- A fixed side panel, made to look like a door, at the front left of a 1:14 excavator's upper body.
- Datum: the middle of the 4 mm rib behind it, and the top of the sill below.
- The rib's outer edge rises to 74 mm above the sill, turns inward with a 10 mm radius and runs level. The roof cover begins 13.3 mm inward of the rib's upright edge.
- The next panel ends 35.3 mm behind the datum.
- The cab's rear wall is 44 mm ahead, and its side lies 8 mm inward of the rib's upright edge. When the cab tips back, that wall comes to 27.5 mm ahead at roof level.
- A dummy latch has a 5.7 x 6.7 mm plug, centred 9 mm ahead and 29.5 mm up.
- Outdoor use, handling knocks, no working load.
- 100 a year.

Nothing behind this panel needs service, so it can be one fixed sheet. I take 1 mm DC01 steel, laser-cut and bent, which takes paint and can be welded to the rib.

The sheet follows the rib: upright, round a 10 mm inside radius, then 14 mm inward from its outer face to meet the roof cover. The turned-in top also stiffens most of the sheet that overhangs the single rib, 35 mm behind and 43 mm ahead. It starts 0.4 mm above the sill and leaves a 0.6 mm seam to the next panel.

The turned-in top would stand in the tipping cab's way. I cut the front upper corner off at a slant, so the roof part ends 25 mm ahead of the rib, 2.5 mm short of the tipped cab.

A 6 x 7 mm opening takes the latch plug with 0.15 mm of play a side.

CAD program (build123d, mm):

```python
"""Filter door. x looks ahead, y outward and z up; the rib's middle is at x = -2, its upright edge at y = 121 and the sill's top at z = 127."""

import math
from functools import cache
from build123d import *

def polar(r, angle, about=(0, 0)):
    return about[0] + r * math.cos(math.radians(angle)), about[1] + r * math.sin(math.radians(angle))


def heading(a, b):
    return math.degrees(math.atan2(b[1] - a[1], b[0] - a[0]))


X = Vector(1, 0, 0)
Y = Vector(0, 1, 0)
CUT = Mode.SUBTRACT
DECK_Z = 108
DECK_T = 4
HALF_W = 122
DECK_TOP = DECK_Z + DECK_T
SILL_H = 15
ROOF_Z = 202
PANEL_T = 1
COVER_EDGE = 108
SILL_TOP = DECK_TOP + SILL_H
PANEL_SECTION = [(HALF_W, SILL_TOP + 0.4), (HALF_W, ROOF_Z, 10), (COVER_EDGE, ROOF_Z)]
SEAM = 0.3
LEFT_SEAM = -37
LATCHES = {"Engine door": (-143, 148.5), "Cooler door": (-125, 158.5), "Filter door": (7, 156.5)}


def rounded_edges(points, radii, closed):
    """Lines from point to point, with a tangent arc at each corner that has a radius."""
    edges, turns, n = [], [], len(points)
    for k, (p, r) in enumerate(zip(points, radii)):
        if r and (closed or 0 < k < n - 1):
            a, b = (points[k - 1] - p).normalized(), (points[(k + 1) % n] - p).normalized()
            half = math.radians(a.get_angle(b)) / 2
            turns.append((p + a * (r / math.tan(half)), p + (a + b).normalized() * (r / math.sin(half) - r), p + b * (r / math.tan(half))))
        else:
            turns.append((p, None, p))
    for k, (start, middle, end) in enumerate(turns):
        if middle is not None:
            edges.append(Edge.make_three_point_arc(start, middle, end))
        if (closed or k < n - 1) and (turns[(k + 1) % n][0] - end).length > 1e-6:
            edges.append(Edge.make_line(end, turns[(k + 1) % n][0]))
    return edges


def outline(points):
    """A sketch through corners (u, v) or (u, v, radius)."""
    if not isinstance(points, (list, tuple)):
        return points
    return Face(Wire(rounded_edges([Vector(*p[:2]) for p in points], [p[2] if len(p) > 2 else 0 for p in points], True)))


def rect(u0, u1, v0, v1, r=0):
    return [(u0, v0, r), (u1, v0, r), (u1, v1, r), (u0, v1, r)]


def strip(path, t):
    """The section of a bent sheet: it lies left of the path, whose corners give the inside radii."""
    near, far = [], []
    for k, p in enumerate(path):
        before = heading(path[k - 1], p) if k else heading(p, path[1])
        turn = (heading(p, path[k + 1]) - before + 180) % 360 - 180 if k < len(path) - 1 else 0
        r = p[2] if len(p) > 2 else 0
        near.append((*p[:2], r and r + t * (turn > 0)))
        far.append((*polar(t / math.cos(math.radians(turn / 2)), before + turn / 2 + 90, p), r and r + t * (turn < 0)))
    return near + far[::-1]


def side(sketch, y0, y1, mode=Mode.ADD):
    """Extrudes a sketch in (x, z)."""
    extrude(Plane.XZ.offset(-y0) * outline(sketch), amount=y1 - y0, dir=Y, mode=mode)


def front(sketch, x0, x1, mode=Mode.ADD):
    """Extrudes a sketch in (y, z)."""
    extrude(Plane.YZ.offset(x0) * outline(sketch), amount=x1 - x0, dir=X, mode=mode)


def panel(x0, x1):
    """A side panel; it is drawn on the left and turned round for the right."""
    front(strip(PANEL_SECTION, PANEL_T), x0 + SEAM, x1 - SEAM)


def window(points):
    side(points, HALF_W - 3, HALF_W + 1, CUT)


def latch_window(door, s):
    x, z = LATCHES[door]
    window(rect(s * x - 3, s * x + 3, z - 3.5, z + 3.5, 1))


@cache
def make_filter_door():
    with BuildPart() as p:
        panel(LEFT_SEAM, 41)
        side([(45, 172), (23, 190), (23, 205), (45, 205)], 100, 125, CUT)
        latch_window("Filter door", 1)
    return p.part


result = make_filter_door()
```
